The wheel takes a small motor's drive and turns the hollow shaft that bends a robot's wrist.

Distances run rearward from the inner ring of the shaft's rear bearing, which is 27 mm across and which the wheel butts against.
- Shaft: 20 mm, with a 4 × 4 × 20 key sunk 1.8 mm, from 11 to 31 mm.
- Pinion: 12 teeth, module 0.8, 20°, shift +0.3, on an axis 56 mm away, toothed from 32 to 52 mm.
- From 0 to 13 mm everything must pass through a 35 mm hole in a neighbouring gear that turns separately.
- A fixed plate ends at 31 mm, and another gear starts at 43 mm. That gear's own pinion, 14.9 mm across on an axis 47.6 mm from the shaft's, starts at 42 mm.
- Peak torque on the shaft is 28 N·m, reversing.
- Oil bath; 0.10 mm of play in the mesh; 400 a year.

Only the slot between the plate and the next gear is free for a large wheel, and it is 12 mm wide, or 11 mm at that gear's pinion. I put an 8 mm disc there, from 33 to 41 mm, with 2 mm to the plate and to the gear, but only 1 mm to the gear's pinion.

The 56 mm centre distance gives 128 teeth against the pinion's 12, a step of 10.7:1. The shift is −0.3, to match the pinion's, and the tips measure 103.5 mm. At 28 N·m the tooth force is only 28 / 0.0512 = 550 N.

A 32 mm hub runs forward from the disc, with 1.5 mm of air all round in the 35 mm hole. It ends in a 26.8 mm nose that meets only the bearing's inner ring. So one piece both drives the shaft and sets the wheel's place.

It is turned, broached along the whole bore, hobbed and case-hardened. The bore is then ground 0.02 mm under the shaft's nominal size for a press fit.

The part in CadQuery (millimetres):

```python
"""Bend wheel. z runs forward from the disc's rear face; the bearing's inner ring, from which the brief measures rearward, lies at z = 41."""

import math
import cadquery as cq

BACKLASH = 0.1  # of a spur mesh of module 0.8


def polar(r, angle):
    return r * math.cos(math.radians(angle)), r * math.sin(math.radians(angle))


TIGHT = 0.02
PRESSURE_ANGLE = 20
KEY = (4, 4, 20)  # DIN 6885 A: wide, high, long
KEY_SEAT = 1.8  # the hollow 20 takes a shallow seat
BEND_TEETH = (0.8, 128, -0.3, 0, 8)  # module, teeth, shift, start, width
CHAMFER = 0.3
BORE = 20 - TIGHT  # pressed on cold, with the hollow shaft held at its far end
LENGTH = 41


def tip(gear):
    module, teeth, shift, _, _ = gear
    return module * (teeth + 2 + 2 * shift)


def flank(module, teeth, shift, backlash, root=1.25):
    """(radius, angle from the tooth's middle) along an involute flank, from the root to past the tip."""
    alpha, r = math.radians(PRESSURE_ANGLE), module * teeth / 2
    base, low, high = r * math.cos(alpha), r + module * (shift - root), r + module * (shift + 1.05)
    half = (module * (math.pi / 2 + 2 * shift * math.tan(alpha)) - backlash / 2) / (2 * r) + math.tan(alpha) - alpha
    radii = [low + (high - low) * f for f in (0, 0.15, 0.4, 0.7, 1)]
    return [(q, math.degrees(half - math.tan(a := math.acos(base / q)) + a)) for q in radii]


def tooth_gap(gear):
    """The gap between two teeth; it lies about the x axis."""
    module, teeth, shift, start, width = gear
    side = [polar(r, 180 / teeth - a) for r, a in flank(module, teeth, shift, BACKLASH)]
    other = [(u, -v) for u, v in reversed(side)]
    u1, v1 = side[-1]
    return (
        cq.Workplane("XY", origin=(0, 0, start))
        .moveTo(*side[0])
        .spline(side[1:], includeCurrent=True)
        .lineTo(u1 + v1 / 2, 0)
        .lineTo(*other[0])
        .spline(other[1:], includeCurrent=True)
        .close()
        .extrude(width)
    )


def spur_teeth(gear):
    """All the gaps between the teeth; one tooth stands on +x."""
    teeth = gear[1]
    return (
        cq.Workplane("XY")
        .polarArray(0, 180 / teeth, 360, teeth)
        .eachpoint(tooth_gap(gear).val())
    )


# corners (radius, z) of the disc, the hub, its end collar and the bore
rim, hub, collar, bore = tip(BEND_TEETH) / 2, 32 / 2, 26.8 / 2, BORE / 2
profile = [
    (rim - CHAMFER, 0),
    (rim, CHAMFER),
    (rim, 8 - CHAMFER),
    (rim - CHAMFER, 8),
    (hub, 8),
    (hub, 40 - CHAMFER),
    (hub - CHAMFER, 40),
    (collar, 40),
    (collar, LENGTH - CHAMFER),
    (collar - CHAMFER, LENGTH),
    (bore + CHAMFER, LENGTH),
    (bore, LENGTH - CHAMFER),
    (bore, CHAMFER),
    (bore + CHAMFER, 0),
]

keyway_top = 20 / 2 - KEY_SEAT + KEY[1] + 0.2
keyway = cq.Workplane("XY").box(keyway_top, KEY[0], LENGTH, centered=(False, True, False))

result = (
    cq.Workplane("XZ")
    .polyline(profile)
    .close()
    .revolve(360, (0, 0), (0, 1))
    .cut(spur_teeth(BEND_TEETH))
    .cut(keyway)
)
```
